If its control fails, a robot arm swings on until a hard stop catches it. Design the replaceable half of the shoulder's stop, which turns with the arm.

Zero is the shoulder's axis. A fixed hardened pin, 10 mm across, stands at a radius of 55 and reaches 3 mm up into the arm's underside. The arm turns 170° either way from its middle position, in which the place for your block lies opposite the pin; the stop must act between 171 and 175°, both ways. You may recess the underside up to 4 mm deep, out to a radius of 109 and 130 wide. Nothing may stand proud.

The drive can push against the stop with 98 N m. A full-speed hit brings about 24 J, and the pin's seat should see no more than about 4.5 kN. The block may be spoiled by such a hit, and is then changed from below. 400 a year.

A rigid stop would take 24 J in a fraction of a millimetre and tear out the pin. This one bends: a tongue on a wide foot, laser-cut from 4 mm annealed 304, which stretches far before it breaks.

The tongue points at the axis. It is 5 mm wide on the pin's circle and 17 at its root, 34 further out, so that it bends along its length and not just at the root. The pin meets it 7.5 mm off centre, at 172°.

The drive pushes with 98 / 0.055 = 1.8 kN. Fully yielded, the worst section, near mid-length, then carries about 250 MPa, which is around this steel's yield. A slight set is possible. I estimate that a crash bends the tip 8 mm at 4.4 kN; that needs a crash test.

The foot, 50 x 16 mm, lies in its recess like a key and takes the force. Two countersunk M2.5 screws only hold it in.

CAD program (build123d, mm):

```python
"""Shoulder stop block. The drive pushes with 1.8 kN; the stretched arm at full speed, 24 J with its drive, bends it by 8 at 4.4 kN.

Drawn upside down: z = 0 is the arm's underside, and -z points up into the arm. The origin lies on the pin's circle, 55 from the shoulder's axis.
"""

from collections import namedtuple
from build123d import *

DOWN = (0, 0, -1)
SIDES = (-1, 1)
CUT = Mode.SUBTRACT
CLEAR = {2: 2.4, 2.5: 2.9, 3: 3.4, 4: 4.5, 5: 5.5, 6: 6.6, 8: 9, 10: 11}


def both(points):
    """Points and their mirror images across x = 0."""
    return [(side * x, *rest) for side in SIDES for x, *rest in points]


GROOVE_H = 4
Tongue = namedtuple("Tongue", "tip root length foot_w foot_l screw_x")
Stop = namedtuple("Stop", "y d length tongue")  # a stop pin's place from the joint's axis, its sizes, and the block that lies opposite
SHOULDER_STOP = Stop(55, 10, 14, Tongue(5, 17, 34, 50, 16, 17))
TONGUE_END = 3
FOOT_TAPER = 2


def outline(corners):
    """A polygon through (u, v) or (u, v, radius)."""
    with BuildSketch() as sketch:
        with BuildLine():
            Polyline(*[c[:2] for c in corners], close=True)
        make_face()
        for u, v, radius in (c for c in corners if len(c) == 3 and c[2]):
            fillet(sketch.vertices().sort_by_distance((u, v, 0))[0], radius)
    return sketch.sketch if sketch.face().normal_at().Z > 0 else Sketch([-sketch.face()])


def symmetric(corners):
    """An outline from its right half."""
    return outline([*corners, *[(-u, *rest) for u, *rest in reversed(corners)]])


def on(axis, level, points):
    """Points (u, v) on the plane square to an axis: (y, z) for x, (x, z) for y, (x, y) for z."""
    return [{"x": (level, u, v), "y": (u, level, v), "z": (u, v, level)}[axis] for u, v in points]


def prism(sketch, axis, start, end, mode=Mode.ADD, draft=0):
    """Extrudes a sketch along an axis; with draft it narrows toward the end."""
    plane = {"x": Plane.YZ.offset(start), "y": Plane.XZ.offset(-start), "z": Plane.XY.offset(start)}[axis]
    way = Vector(on(axis, end - start, [(0, 0)])[0]).normalized()
    profile = plane * sketch
    body = extrude(profile, abs(end - start), dir=way, mode=Mode.PRIVATE if draft else mode)
    if draft:
        walls = [face for face in body.faces() if abs(face.normal_at().dot(way)) < 0.5]
        add(body.solid().draft(walls, Plane(plane.origin, z_dir=way), draft), mode=mode)


def drill(points, way, diameter, depth):
    with Locations(*[Plane(point, z_dir=way) for point in points]):
        Cylinder(diameter / 2, depth, align=(Align.CENTER, Align.CENTER, Align.MIN), mode=CUT)


def countersink(points, way, size, depth):
    """For ISO 10642 heads."""
    drill(points, way, CLEAR[size], depth)
    with Locations(*[Plane(point, z_dir=way) for point in points]):
        Cone(1.12 * size, size / 2, 0.62 * size, align=(Align.CENTER, Align.CENTER, Align.MIN), mode=CUT)


def stop_foot(tongue):
    """The right half's corners; y = 0 lies on the pin's circle, and y points away from the joint."""
    back = tongue.length + tongue.foot_l
    return [(tongue.foot_w / 2, tongue.length, 2.5), (tongue.foot_w / 2, back - FOOT_TAPER, 2.5), (tongue.root / 2, back, 10)]


def stop_block_holes(tongue):
    return both([(tongue.screw_x, tongue.length + (tongue.foot_l - 1) / 2)])


tongue = SHOULDER_STOP.tongue

end = (tongue.tip - (tongue.root - tongue.tip) * TONGUE_END / tongue.length) / 2
with BuildPart() as part:
    prism(symmetric([(end, -TONGUE_END, 1), (tongue.root / 2, tongue.length, 2), *stop_foot(tongue)]), "z", -GROOVE_H, 0)
    countersink(on("z", 0, stop_block_holes(tongue)), DOWN, 2.5, GROOVE_H)

result = part.part
```
